- End fitting of a plug-in foam wing. It meets a matching seat on the fuselage.
- Datum: x forward from the tail cone's end, y left from the centreline, z up from the ground. Mating face at y = 106; the wing's foam starts at y = 125, but behind x = 607.5 it runs in to y = 106.3.
- Wing section here: nose at x = 837, trailing edge at x = 541, 36 mm high. Its flat underside rises outward by 1.8°, from z = 127 at the mating face to 127.6 at y = 125.
- Joiner tubes of 12 and 8 mm pass at (x 765, z 150) and (625, 139.5). Their 14 and 10 mm sleeves end 2 mm behind the face.
- Connector: centre (722, 145), screws 33.3 mm apart, panel opening 28.8 × 11.4 mm, seated 4.1 mm behind the face.
- Two foam keys enter 13 mm from the wing: x 680 to 697 and 783 to 810.
- A catch 18 mm wide enters at x = 666, z 128.8 to 130.4, lifts 2 mm in passing, and hooks over the outer rim.
- Outward pull: 30 N. Strong sun.
- 2,000 a year.

Sunlight and many accurate openings lead to ASA, injection moulded. The rib is a hollow cup with 1.5 mm walls. Its skirt leans out 1° from face to rim, so the core draws out toward the wing.

The cup follows the wing section from the nose back to x = 608, which takes in both sleeves. It does not follow the wing's rise: with the skirt's lean, the rim stands 0.9 mm below the foam's underside. The step lies along the airflow and costs little. Each sleeve slides into a boss and stops on a 2 mm lip. The holes in the lip are 0.2 mm larger than the joiners and have a countersunk lead-in, since the wing is plugged on by feel.

A well 4.1 mm deep, from x = 654 to 744, sets the connector back and holds its screw bosses. The catch's window is in the same well. The rim behind it leans back 15°, so a pull on the wing draws the hook in instead of pushing it off.

Webs 1.4 mm thick stand on both sides of each foam key and locate the wing fore and aft.

CAD program (build123d, mm):

```python
"""Left wing rib."""

import math
from functools import cache
from build123d import *

WALL = 1.5  # moulded root fittings
FIT = 0.1  # glue line and sliding play
DRAFT, LEAST_DRAFT = 1, 0.6
PILOT = 1.7
SCREW_BOSS = 5
ROOT_Y, RIB_Y, SEAT_FLARE_Y, SEAT_Y, RIB_END = 106, 125, 94, 72, 608
WING_Z = 127
MAIN_SPAR = (765, 150)
MAIN_JOINER = (12, 9, 900)
MAIN_SLEEVE = 14
REAR_SPAR = (625, 139.5)
REAR_JOINER = (8, 6, 420)
REAR_SLEEVE = 10
SLEEVE_STOP = 2  # lip of the root fittings, at which the sleeves end
ROOT_KEYS = [(680, 697), (783, 810)]
WEB_T = 1.4
WING_WELL, WING_PLUG, WING_CATCH_X, WING_CATCH_SCREW = (654, 744), (722, 145), 666, 134
WELL_DEPTH, SCREW_BOSS_H = 4.1, 7  # two wells leave 6.6 between the flanges of a mated D-sub pair
CATCH_W = 10
WING_CATCH_W = 18
WING_CATCH_PITCH = 10
WING_CATCH_HOOK = 15  # barb and rim lean back by this angle, so that a pull on the wing draws the catch in
WING_CATCH_Z = WING_Z + WALL + 0.3
WING_DSUB = (39.1, 33.3, 24.6)
TAIL_DSUB = (30.8, 25, 16.3)
DSUB_CUTOUT = (4.2, 11.4)
TAIL_RIB_Y, TAIL_FLARE_Y, TAIL_SEAT_Y, TAIL_RIB_END = 12, -10, -20, -3
TAIL_PINS = [(124, 6, 110), (18, 4, 85)]
TAIL_PIN_SLACK = 0.8  # the seat's rear hole is a slot, so that the pins' pitch may stray
TAIL_WELL, TAIL_PLUG_X, TAIL_CATCH_X, TAIL_CATCH_Z = (34, 96), 52, 88, 10.3
TAIL_GUARD = (30, 10)  # the round cheeks on the tail rib that guard the catch buttons: long, high


def upright(y):
    """The plane of side outlines (x, z) at y; its normal points to the right."""
    return Plane.XZ.offset(-y)


def along(a, b):
    """A frame at a whose z points to b."""
    return Location(Plane(a, z_dir=Vector(b) - Vector(a)))


def block(x0, x1, y0, y1, z0, z1):
    return Solid.make_box(abs(x1 - x0), abs(y1 - y0), abs(z1 - z0), Plane((min(x0, x1), min(y0, y1), min(z0, z1))))


def rod(a, b, d):
    return Solid.make_cylinder(d / 2, math.dist(a, b), Plane(along(a, b)))


def prism(points, plane, depth, radius=0, draft=0):
    """An outline on a plane, with rounded corners, extruded along its normal."""
    with BuildPart() as solid:
        with BuildSketch(plane) as outline:
            add(polygon(points))
            if radius:
                fillet(outline.vertices(), radius)
        extrude(amount=abs(depth), dir=plane.z_dir * math.copysign(1, depth), taper=draft)
    return solid.part


def profile(points, x0, x1):
    """A cross outline (y, z) from x0 to x1."""
    return prism(points, Plane.YZ.offset(x0), x1 - x0)


def polygon(points):
    return Face(Wire.make_polygon(points if sum(a[0] * b[1] - b[0] * a[1] for a, b in zip(points, [*points[1:], points[0]])) > 0 else points[::-1]))


def foil(y, lead, trail, nose, upper, lower, end=None):
    """A wing section at y. upper, lower: heights at the crest and at the trailing edge; end cuts it short."""
    def point(f, crest, tail):
        u = (f - 0.3) / 0.7
        z = nose + (crest - nose) * math.sqrt(1 - (1 - f / 0.3) ** 2) if u < 0 else tail + (crest - tail) * (1 - 1.55 * u * u + 0.55 * u ** 3)
        return Vector(lead + (trail - lead) * f, y, z)

    last = 1 if end is None else (lead - end) / (lead - trail)
    shares = [last * (1 - math.cos(k * math.pi / 22)) for k in range(12)]
    points = [*(point(f, *upper) for f in shares[::-1]), *(point(f, *lower) for f in shares[1:])]
    return Wire([Edge.make_spline(points, parameters=list(range(len(points)))), Edge.make_line(points[-1], points[0])])


def spread(y, face):
    """How far a fitting's skirt has leant out at y."""
    return abs(y - face) * math.tan(math.radians(DRAFT))


def wing_seat_outline(y, inset=0):
    flare, out = min((ROOT_Y - y) / (ROOT_Y - SEAT_FLARE_Y), 1), spread(y, ROOT_Y) - inset
    low = WING_Z - 0.5 - 6.5 * flare - out
    return foil(y, 838 + 8 * flare + 1.5 * out, 540 - 6 * flare - out, 135.6, (163.5 + flare / 2 + out, 134 + flare + out), (low, low))


def wing_rib_outline(y, inset=0):
    out = spread(y, ROOT_Y) - inset
    return foil(y, 837.3 + 1.5 * out, 541, 135.8, (163.5 + out, 131 + out), (WING_Z - out, WING_Z - out), RIB_END - out)


def tail_fitting_outline(y, inset=0):
    flare, out = min(max(y / TAIL_FLARE_Y, 0), 1), spread(y, 0) - inset
    crest, tail = 12.2 + flare + out, 2 + flare + out
    return foil(y, 168.3 + 9 * flare + 2 * out, -59, 0, (crest, tail), (-crest, -tail), TAIL_RIB_END - out)


def dsub_screws(x, z, shell):
    return [(x + k * shell[1] / 2, z) for k in (-1, 1)]


def rim_bevel():
    """Where the wing catch hooks behind the rib's rim."""
    inside, lean = WING_Z - spread(RIB_Y, ROOT_Y) + WALL, math.tan(math.radians(WING_CATCH_HOOK))
    face, half = [(RIB_Y - FIT + rise * lean, inside + rise) for rise in (1, -WALL - 1)], WING_CATCH_W / 2 + 1
    return profile([*face, *((RIB_Y + 1, z) for _, z in reversed(face))], WING_CATCH_X - half, WING_CATCH_X + half)


def guard_plan(grow=0):
    long, high = TAIL_GUARD
    radius = (long ** 2 / 4 + high ** 2) / (2 * high)
    return Pos(TAIL_CATCH_X, TAIL_RIB_Y + high - radius) * rod((0, 0, -60), (0, 0, 60), 2 * (radius + grow))


def past_tail_rim():
    """All that lies outboard of the tail rib's rim and its guards."""
    half = CATCH_W / 2 + 0.5
    with BuildPart() as room:
        add(block(-60, 230, TAIL_RIB_Y, 80, -50, 50))
        add(guard_plan(), mode=Mode.SUBTRACT)
        add(prism([(TAIL_CATCH_X + k * (half + out), y) for k, out, y in ((1, 0, TAIL_RIB_Y), (1, 1, 32), (-1, 1, 32), (-1, 0, TAIL_RIB_Y))], Plane.XY.offset(-50), 100))
    return room.part


WING_CATCH_HOLES = [(k * WING_CATCH_PITCH / 2, 0) for k in (-1, 1)]
FITTINGS = {
    "wing seat": dict(outline=wing_seat_outline, stations=(ROOT_Y, SEAT_FLARE_Y, SEAT_Y), well=WING_WELL, plug=(*WING_PLUG, WING_DSUB),
                      tubes=[(*MAIN_SPAR, MAIN_SLEEVE, MAIN_JOINER[0] + 0.2, 14), (*REAR_SPAR, REAR_SLEEVE, REAR_JOINER[0] + 0.2, 14)],
                      webs=[(MAIN_SPAR[0], 11), (REAR_SPAR[0], 11), (805, 11), (585, 11)], screws=[(WING_CATCH_X + x, WING_CATCH_SCREW) for x, _ in WING_CATCH_HOLES], windows=[]),
    "wing rib": dict(outline=wing_rib_outline, stations=(ROOT_Y, RIB_Y), well=WING_WELL, plug=(*WING_PLUG, WING_DSUB),
                     tubes=[(*MAIN_SPAR, MAIN_SLEEVE, MAIN_JOINER[0] + 0.2, 18), (*REAR_SPAR, REAR_SLEEVE, REAR_JOINER[0] + 0.2, 18)],
                     webs=[(MAIN_SPAR[0], 17), (REAR_SPAR[0], 17), *((x + k * (WEB_T / 2 + FIT), 15) for key in ROOT_KEYS for x, k in zip(key, (-1, 1)))],
                     screws=[], windows=[(WING_CATCH_X, WING_CATCH_W, WING_CATCH_Z - 0.2, WING_CATCH_Z + 5)]),
    "tail seat": dict(outline=tail_fitting_outline, stations=(0, TAIL_FLARE_Y, TAIL_SEAT_Y), well=TAIL_WELL, plug=(TAIL_PLUG_X, 0, TAIL_DSUB),
                      tubes=[(x, 0, d, None, 18) for x, d, _ in TAIL_PINS], webs=[(x, 9) for x, *_ in TAIL_PINS], screws=[(TAIL_CATCH_X, 0)], windows=[]),
    "tail rib": dict(outline=tail_fitting_outline, stations=(0, TAIL_RIB_Y + TAIL_GUARD[1]), well=TAIL_WELL, plug=(TAIL_PLUG_X, 0, TAIL_DSUB),
                     tubes=[(x, 0, d, None, 11.5) for x, d, _ in TAIL_PINS], webs=[(x, 10) for x, *_ in TAIL_PINS], screws=[],
                     windows=[(TAIL_CATCH_X, CATCH_W, -TAIL_CATCH_Z - 0.15, TAIL_CATCH_Z + 0.15)]),
}


def cup(outline, stations, inset=0):
    return Solid.make_loft([outline(y, inset) for y in stations], ruled=True)


def cored(start, way, d, depth):
    """A moulded hole along y, which widens from d with its draft."""
    return Solid.make_cone(d / 2, d / 2 + depth * math.tan(math.radians(LEAST_DRAFT)), depth, Plane(start, z_dir=(0, way, 0)))


@cache
def root_fitting(name):
    fitting = FITTINGS[name]
    outline, (face, *deeper), (x0, x1), (plug_x, plug_z, shell) = (fitting[k] for k in ("outline", "stations", "well", "plug"))
    way = math.copysign(1, deeper[-1] - face)
    plane = upright(face)
    screws = [*dsub_screws(plug_x, plug_z, shell), *fitting["screws"]]
    with BuildPart() as room:
        add(cup(outline, (face + way * WALL, *deeper[:-1], deeper[-1] + way), WALL))
        with BuildSketch(plane):  # back of the well
            with Locations(((x0 + x1) / 2, plug_z)):
                Rectangle(x1 - x0 + 2 * WALL, 80)
        extrude(amount=-way * (WELL_DEPTH + WALL), taper=DRAFT, mode=Mode.SUBTRACT)
        for x, z, d, length in [*((x, z, d + 2 * WALL + 0.4, h) for x, z, d, _, h in fitting["tubes"]), *((x, z, SCREW_BOSS, WELL_DEPTH + SCREW_BOSS_H) for x, z in screws)]:
            with BuildSketch(plane):  # bosses
                with Locations((x, z)):
                    Circle(d / 2)
            extrude(amount=-way * length, taper=LEAST_DRAFT, mode=Mode.SUBTRACT)
        for x, depth in fitting["webs"]:
            with BuildSketch(plane):
                with Locations((x, plug_z)):
                    Rectangle(WEB_T, 80)
            extrude(amount=-way * depth, taper=LEAST_DRAFT, mode=Mode.SUBTRACT)
    with BuildPart() as well:  # takes the connector's flange and the catch's foot
        add(Solid.make_loft([outline(face, WALL), Pos(Y=way * WELL_DEPTH) * outline(face, WALL + 0.15)], ruled=True))
        with BuildSketch(plane):
            with Locations(((x0 + x1) / 2, plug_z)):
                Rectangle(x1 - x0, 80)
        extrude(amount=-way * WELL_DEPTH, taper=DRAFT, mode=Mode.INTERSECT)
    with BuildPart() as part:
        add(cup(outline, fitting["stations"]))
        add([room.part, well.part], mode=Mode.SUBTRACT)
        floor = upright(face + way * WELL_DEPTH)
        with BuildSketch(floor):
            with Locations((plug_x, plug_z)):
                RectangleRounded(shell[2] + DSUB_CUTOUT[0], DSUB_CUTOUT[1], 2)
        extrude(amount=-way * (SCREW_BOSS_H + 1), taper=-LEAST_DRAFT, mode=Mode.SUBTRACT)
        for x, width, z0, z1 in fitting["windows"]:
            with BuildSketch(floor):
                with Locations((x, (z0 + z1) / 2)):
                    Rectangle(width + 0.6, z1 - z0)
            extrude(amount=-way * WALL, mode=Mode.SUBTRACT)
        add([cored((x, face + way * WELL_DEPTH, z), way, PILOT - FIT, SCREW_BOSS_H) for x, z in screws], mode=Mode.SUBTRACT)
        for x, z, d, hole, length in fitting["tubes"]:
            slack = TAIL_PIN_SLACK * (name == "tail seat" and x == TAIL_PINS[1][0])
            if slack:
                with BuildSketch(plane):
                    with Locations((x, z)):
                        SlotOverall(d + FIT + slack, d + FIT)
                extrude(amount=-way * length, taper=-LEAST_DRAFT, mode=Mode.SUBTRACT)
            else:
                add(cored((x, face + way * SLEEVE_STOP * bool(hole), z), way, d + FIT, length), mode=Mode.SUBTRACT)
            with Locations(Location(plane) * Pos(x, z) * Rot(X=90 - 90 * way)):  # lead-in for the joiner or pin
                CounterSinkHole((hole or d + FIT - slack) / 2, (hole or d + slack) / 2 + 0.5, SLEEVE_STOP, 90)
        if name == "wing rib":
            add(rim_bevel(), mode=Mode.SUBTRACT)
        if name == "tail rib":
            add(past_tail_rim(), mode=Mode.SUBTRACT)
    return part.part


result = root_fitting('wing rib')
```
